- Joins a spray gun's bracket arm to a robot's tool flange.
- Flange, ISO 9409-1-31.5-4-M5: 40 mm face, 20 H7 recess 6 mm deep, four M5 threads 8 mm deep on a 31.5 mm circle, and a 5 H7 pin hole on that circle, midway between two threads.
- Bracket arm: a 12 mm aluminium plate standing on edge on the part's front. Its end face runs along the line through pin hole and centre, from 8 mm on the pin's side to 42 mm on the other.
- Gun and arm weigh about 1.5 kg, centred 200 mm away. With acceleration that makes 9 N m.
- The gun must return to the same aim after removal.
- Static charge must drain from the gun through this part.
- Solvent and paint mist.
- 400 a year.

Two sets of screws have to cross in one thin disc: four into the flange, and some into the edge of the arm. I drive them from opposite faces.

The flange's M5 screws go in from the front, in counterbores 5 mm deep. The arm's two M5 screws go in from behind, before the adapter is mounted. Their heads sit 6 mm deep, below the face that meets the flange. They stand at the centre and 19 mm out. The worst case is 9 N m across the plate, over half its 12 mm thickness: 750 N on each screw, little for an M5.

That outer head needs room to 23.75 mm radius, so the disc is 54 mm across. At 14 mm thick it keeps 8 mm of metal under the arm's screws.

A spigot of 19.96 mm, 4 mm long, centres it in the recess, and a pin in a reamed 5 mm hole repeats the aim. It is turned from 6061 and drilled from both faces. I passivate it rather than anodise it, because an anodised skin would insulate the gun.

The model, in build123d:

```python
"""Gun adapter."""

import math
from collections import namedtuple
from build123d import *

LEAD_IN_RUN = 3  # an O-ring's lead-in is so many times as long as it is deep: 18 degrees, to ISO 3601-2
PITCH = {3: 0.5, 4: 0.7, 5: 0.8, 6: 1, 8: 1.25}
CLEAR = {3: 3.4, 4: 4.5, 5: 5.5, 6: 6.6, 8: 9}
Z = Vector(0, 0, 1)
FLANGE_PCD = 31.5
FLANGE_RECESS = 20
FLANGE_PIN = 5
ADAPTER_D = 54
ADAPTER_T = 14


def polar(r, angle, centre=(0, 0)):
    return centre[0] + r * math.cos(math.radians(angle)), centre[1] + r * math.sin(math.radians(angle))


def bolt_circle(pcd, n, start=0):
    return [polar(pcd / 2, start + 360 * k / n) for k in range(n)]


def level(z):
    return Plane.XY.offset(z)


def turned(profile, plane=Plane.XY):
    """A solid of revolution about the plane's normal from (radius, height) corners; a third number rounds that corner."""
    with BuildPart() as solid:
        with BuildSketch(Plane(plane.origin, plane.x_dir, -plane.y_dir)):
            add(rounded_polygon(profile))
        revolve(axis=Axis(plane.origin, plane.z_dir))
    return solid.part


def rounded_polygon(corners):
    area = sum(a[0] * b[1] - a[1] * b[0] for a, b in zip(corners, corners[1:] + corners[:1]))
    with BuildSketch() as outline:
        Polygon(*[c[:2] for c in corners[:: 1 if area > 0 else -1]], align=None)
        for u, v, radius in (c for c in corners if len(c) == 3):
            fillet(outline.vertices().sort_by_distance((u, v, 0))[0], radius)
    return outline.sketch


class Holes(namedtuple("Holes", "name kind at out d depth thread pitch")):
    """Like holes with their mouths at the points "at", open toward "out". kind: drill, tap, ream, mill, back (a wall's far side), seat (H7), bore (H7 with a lead-in) or cone (an O-ring's lead-in, down to d)."""

    def solids(self):
        r, depth = self.d / 2, self.depth
        if self.kind == "tap":
            core = (self.d - self.pitch) / 2
            wall = [(r, 0), (r, -self.thread)] + ([(core, -self.thread), (core, -depth), (0, -depth - 0.36 * core)] if depth > self.thread else [(0, -depth)])
        elif self.kind == "bore":
            wall = [(r + 0.4, 0), (r, -0.4), (r, -depth), (0, -depth)]
        elif self.kind == "cone":
            wall = [(r + depth / LEAD_IN_RUN, 0), (r, -depth), (0, -depth)]
        else:
            wall = [(r, 0), (r, -depth), (0, -depth)]
        cutter = turned([(0, 0)] + wall)
        return [Plane(p, z_dir=self.out) * cutter for p in self.at]


def holes(name, kind, plane, points, out, d, depth, thread=None, pitch=None):
    return Holes(name, kind, [plane.from_local_coords(p) for p in points], out, d, depth, thread or depth, pitch or PITCH.get(d))


def cutters(table):
    return [solid for row in table for solid in row.solids()]


SLIP = 0.02  # a pilot's radius is this much under its seat's


def broken(profile, corners, size=0.5):
    """The profile with a chamfer at each of the corners, given by their places in the list."""
    out = []
    for k, corner in enumerate(profile):
        if k not in corners:
            out.append(corner)
            continue
        for other in (profile[k - 1], profile[(k + 1) % len(profile)]):
            share = size / math.dist(corner[:2], other[:2])
            out.append((corner[0] + (other[0] - corner[0]) * share, corner[1] + (other[1] - corner[1]) * share))
    return out


def annulus(r0, r1, z0, z1, plane=Plane.XY):
    return turned([(r0, z0), (r1, z0), (r1, z1), (r0, z1)], plane)


FLANGE_SCREWS = bolt_circle(FLANGE_PCD, 4, 45)
FLANGE_PIN_AT = [(0, -FLANGE_PCD / 2)]
GUN_ARM_SCREWS = [(0, 0), (0, 19)]
ADAPTER = broken([(0, -4), (FLANGE_RECESS / 2 - SLIP, -4), (FLANGE_RECESS / 2 - SLIP, 0), (ADAPTER_D / 2, 0), (ADAPTER_D / 2, ADAPTER_T), (0, ADAPTER_T)], (1, 3, 4))
ADAPTER_CUTS = [
    holes("counterbores", "mill", level(ADAPTER_T), FLANGE_SCREWS, Z, 9.5, 5),
    holes("flange screws", "drill", level(ADAPTER_T - 5), FLANGE_SCREWS, Z, CLEAR[5], ADAPTER_T - 5),
    holes("rear counterbores", "mill", level(-4), GUN_ARM_SCREWS, -Z, 9.5, 10),
    holes("arm screws", "drill", level(6), GUN_ARM_SCREWS, -Z, CLEAR[5], ADAPTER_T - 6),
    holes("pin", "ream", level(0), FLANGE_PIN_AT, -Z, FLANGE_PIN, 6),
]
profile = ADAPTER
cuts = ADAPTER_CUTS
grooves = ()

with BuildPart() as piece:
    add(turned(profile))
    for groove in grooves:
        add(annulus(*groove), mode=Mode.SUBTRACT)
    if cuts:
        add(cutters(cuts), mode=Mode.SUBTRACT)

result = piece.part
```
